Fitted to the shaft of a small DC motor, this gear drives the first reduction of a robot car's gearbox, 3.11 to 1. The shaft is plain, 2 mm in diameter, and stands 9 mm out of the motor's face, past a boss 1.6 mm high. The mate is a nylon face gear with 28 teeth, of module 0.5 and 20 degrees, whose axis crosses the motor's at right angles 15 mm from that face. Its teeth lie between 6.9 and 7.9 mm from its own axis; their tips are 1.9 mm from the motor's axis and their roots 3.05. The motor runs at up to 9,600 rpm and stalls at 3.6 mN m. Assembly must need no glue or fitting, and 80,000 are wanted a year.

28 teeth at 3.11 to 1 leave 9 for the pinion. So few would be undercut, so I shift the profile out by 0.4 modules. The root is then 3.6 mm across, 0.1 mm clear of the mate's tips, and leaves a wall of 0.8 mm round the bore. The tips, at 2.9 mm radius, clear the mate's roots by 0.15.

At stall the teeth carry only 3.6 / 2.25 = 1.6 N. Moulded acetal is enough for that and runs well on nylon.

The bore is 1.98 mm with three crush ribs, which bite 0.1 mm each into the fit and take up the scatter of moulding. Each rib lies under a tooth, where the wall is thickest. The face teeth need only 1 mm of length; I make the pinion 5 mm long for its grip on the shaft.

The part in build123d (millimetres):

```python
"""Motor pinion."""

import math
from collections import namedtuple
from build123d import *

GRIP = 0.02
CRUSH, CRUSH_R = 0.2, 0.2  # interference over its crush ribs, which still grip where the bore comes out 0.1 large, and their radius
Teeth = namedtuple("Teeth", "module count shift addendum dedendum")  # the last three in modules
MOTOR_PINION = Teeth(0.5, 9, 0.4, 0.9, 1.3)
PRESSURE_ANGLE, BACKLASH, ROOT_FILLET = 20, 0.04, 0.35  # the backlash comes off each tooth; the fillet is in modules
PINION_L = 5
MOTOR_SHAFT_D = 2


def polar(radius, degrees):
    return radius * math.cos(math.radians(degrees)), radius * math.sin(math.radians(degrees))


def rib_centre(shaft):
    """How far from the middle of a shaft of this size a crush rib has its centre."""
    return (shaft - CRUSH) / 2 + CRUSH_R


def base_radius(teeth):
    return teeth.module * teeth.count / 2 * math.cos(math.radians(PRESSURE_ANGLE))


def tooth_half_angle(teeth, radius):
    """Half the angle, in degrees, that an involute tooth fills at this radius."""
    alpha, phi = math.radians(PRESSURE_ANGLE), math.acos(min(1, base_radius(teeth) / radius))
    thickness = teeth.module * (math.pi / 2 + 2 * teeth.shift * math.tan(alpha)) - BACKLASH
    return math.degrees(thickness / (teeth.module * teeth.count) + math.tan(alpha) - alpha - math.tan(phi) + phi)


def gear_outline(teeth):
    """Involute spur teeth, the first of them on +x."""
    tip_r = teeth.module * (teeth.count / 2 + teeth.shift + teeth.addendum)
    root_r = teeth.module * (teeth.count / 2 + teeth.shift - teeth.dedendum)
    foot_r, inside_r = max(root_r, base_radius(teeth)), root_r - teeth.module / 2
    flank = [(r, tooth_half_angle(teeth, r)) for r in (foot_r, (foot_r + tip_r) / 2, tip_r)]
    left, right = [[polar(r, side * angle) for r, angle in flank] for side in (1, -1)]
    with BuildSketch(mode=Mode.PRIVATE) as tooth:
        with BuildLine():
            ThreePointArc(*right)
            Line(right[-1], left[-1])
            ThreePointArc(*left[::-1])
            Polyline(left[0], polar(inside_r, flank[0][1]), polar(inside_r, -flank[0][1]), right[0])
        make_face()
    with BuildSketch(mode=Mode.PRIVATE) as outline:
        Circle(root_r)
        with PolarLocations(0, teeth.count):
            add(tooth.sketch)
        fillet([v for v in outline.vertices() if abs(math.hypot(v.X, v.Y) - root_r) < 0.01], ROOT_FILLET * teeth.module)
    return outline.sketch


with BuildPart() as pinion:
    with BuildSketch():
        add(gear_outline(MOTOR_PINION))
        Circle((MOTOR_SHAFT_D - GRIP) / 2, mode=Mode.SUBTRACT)  # pressed on the 130 motor's shaft, flush with its end
        with PolarLocations(rib_centre(MOTOR_SHAFT_D), MOTOR_PINION.count // 3):  # a crush rib under every third tooth
            Circle(CRUSH_R)
    extrude(amount=PINION_L)

result = pinion.part
```
